The base of a 100 kg bench instrument, 400 a year, joins four foot bosses at x ±300, y −98 and 320 mm to everything above; x runs from the centreline and y rearward from the front posts. It takes M3 rail screws at x 0 and 265, every 40 mm from y 63 to 223, and M4 screws for the axis ends (x ±26.5; y 36, 250), bulkhead angles (x −210, −190, 300, 320; y 65), side panels (x ±345; y 20, 70, 345), liner (x −93.5, 301.5; y 165, 285) and laser supply (x −310, −200; y 110, 310), besides M4 earth studs and M3 screws for a home sensor and two cable anchors. Buffer spills and condensate must drain, the condensate through a 6 mm tube that passes down through the floor at x 212, y 335, a skirt closes the edge below, and the side panels' outer faces stand at x ±370.

Most neighbours screw down from above, so the floor itself should hold the threads. I use 4.76 mm S235 plate: it gives an M4 screw 6.8 turns, where 1.9 mm sheet would give 2.7. No loose nuts are needed underneath.

The plate is 718 × 496 mm and stays 11 mm inside the side panels' outer faces. Its corners have a 12 mm radius, which the skirt can follow as a bent strip. Both rails sit on this one plate, so their spacing comes from one hole pattern.

Fourteen 8 mm holes let liquid out, twelve of them under and behind the stage and two further left. The outline is laser-cut, then the screw holes are drilled and tapped. Bosses and skirt are welded on before powder coating, with the threads masked. The laser supply's hole at x −310, y 310 comes within 1.1 mm of the rear left boss, which is 22 mm across. A bead there would run into the thread, so this boss is welded in short stitches that stay off its front left side. Bosses and skirt are pieces of their own, so the model here is the plate with its holes, and a note at the laser supply's holes keeps the weld off that thread.

CAD program (CadQuery, mm):

```python
"""Floor."""

import cadquery as cq

PLATE = 4.76  # stock thickness
FLOOR = 72
PLINTH_HALF = 359
PLINTH_Y = (-137, 359)
PLINTH_R = 12
WALL = 90
LINER_X = (-82, 290)  # the wet bay's walls
CARRIAGE = 42
HOME = 2
TRAVEL = 162
RIDE = HOME + CARRIAGE / 2
BRIDGE_Y, IDLER_X = 222, 265
DRAIN_X = 212
DRAIN_Y = 335
AXIS_Y = BRIDGE_Y + RIDE  # the Y axis runs from here to the front


def grid(xs, ys):
    return [(x, y) for x in xs for y in ys]


def rail_holes(travel):
    count = int((CARRIAGE + travel - 12) // 40) + 1
    return [(CARRIAGE + travel) / 2 + 40 * (i - (count - 1) / 2) for i in range(count)]


SEATS = {
    "sides": grid((-345, 345), (20, 70, 345)),
    "angles": grid((-200 - 10, -200 + 10, 310 - 10, 310 + 10), [WALL - 25]),
    "liner": grid((LINER_X[0] - 11.5, LINER_X[1] + 11.5), (165, 285)),
    "Floor anchors": [(-66 - 6.3, 180), (-138 + 6.3, 262)],
    "earth": [(-200, 340), (-116, 330), (-160, 330), (318, 170), (318, 295)],
    # The rear left foot boss comes within 1.1 of the hole at (-310, 310): its weld stays off that side
    "laser supply": grid((-255 - 55, -255 + 55), (210 - 100, 210 + 100)),
    "rails": grid((0, IDLER_X), [AXIS_Y - u for u in rail_holes(TRAVEL)]),
    "Y ears": grid((-26.5, 26.5), (AXIS_Y + 5, AXIS_Y + 5 - (CARRIAGE + TRAVEL + 10))),
    "Y sensor": [(-21, AXIS_Y - 10)],
}


def seats(*names):
    return [place for name in names for place in SEATS[name]]


floor = (
    cq.Workplane("XY", origin=(0, 0, FLOOR - PLATE))
    .center(0, sum(PLINTH_Y) / 2)
    .rect(2 * PLINTH_HALF, PLINTH_Y[1] - PLINTH_Y[0])
    .extrude(PLATE)
    .edges("|Z")
    .fillet(PLINTH_R)
)
floor = (
    floor.faces(">Z")
    .workplane(origin=(0, 0, FLOOR))
    .pushPoints(seats("sides", "angles", "liner", "laser supply", "earth", "Y ears"))
    .hole(4)
    .pushPoints(seats("rails", "Y sensor", "Floor anchors"))
    .hole(3)
    .pushPoints(grid((50, 130, DRAIN_X), (-60, 70, 200, DRAIN_Y)) + grid([-100], (-50, 50)))
    .hole(8)  # spills and condensate run off here
)

result = floor
```
